Two steel cabinet doors meet with a 6 mm gap. The gap must be closed against wire and rain, and the left door, which has no latch, must be held shut by the right one. Depths are taken from the doors' outer faces. Each door's edge is folded back, 3 mm thick, and ends at 28 mm. A latch tongue on the right door swings in behind the gap at 33 mm. The frame's lips above and below the doors lie at 28 to 31 mm and are 911 mm apart. On the right door, a latch pocket begins 56 mm from the middle of the gap. The unit stands outdoors within public reach. Yearly need: 600.

A flat strip behind the gap does both jobs, save for a small hole at each end, which a tab on the frame is to cover. Welded to the left door's folded edge, it lies behind the right door's edge, so the left door can't open until the right one has.

It is 3 mm mild steel S235, cut by laser and powder coated with its door. Lying at 28 to 31 mm, it leaves 2 mm to the latch tongue.

The width is 50 mm, centred on the gap. It then laps 22 mm behind the right door, so a wire pushed through the gap anywhere along the strip meets steel and has to turn sideways, and the strip stays well clear of the latch pocket. The length is 903 mm, which leaves 4 mm to the frame's lip at each end. There a hole 6 mm wide and 4 mm high leads straight in, and the strip can't lap the lips, which lie at its own depth. The frame's designer is therefore asked for a 3 mm steel tab behind each lip, 50 mm wide, 28 mm high and centred on the gap. Welded to the lip over half its height, it reaches 14 mm past the lip's edge and so 10 mm behind the strip, which swings outward, away from it. Until the frame has both tabs, the gap is not closed against wire and rain at its ends. The corners are rounded to 3 mm.

CAD program (OpenSCAD, mm):

```openscad
// Overlap strip, about its middle. y runs inward from its front face,
// which lies 28 mm behind the doors' outer faces; z is up.

$fn = 96;

sheet = 3;
sill_top = 147;
header_z = 1092;
lip = 17;
door_gap = 4;
door_h = header_z - sill_top - 2 * door_gap;

width = 50;
corner = 3;

module rounded_rect(width, height, r) {
    offset(r)
        square([width - 2 * r, height - 2 * r], center = true);
}

translate([0, sheet, 0])
    rotate([90, 0, 0])
        linear_extrude(sheet)
            rounded_rect(width, door_h - 2 * lip, corner);
```
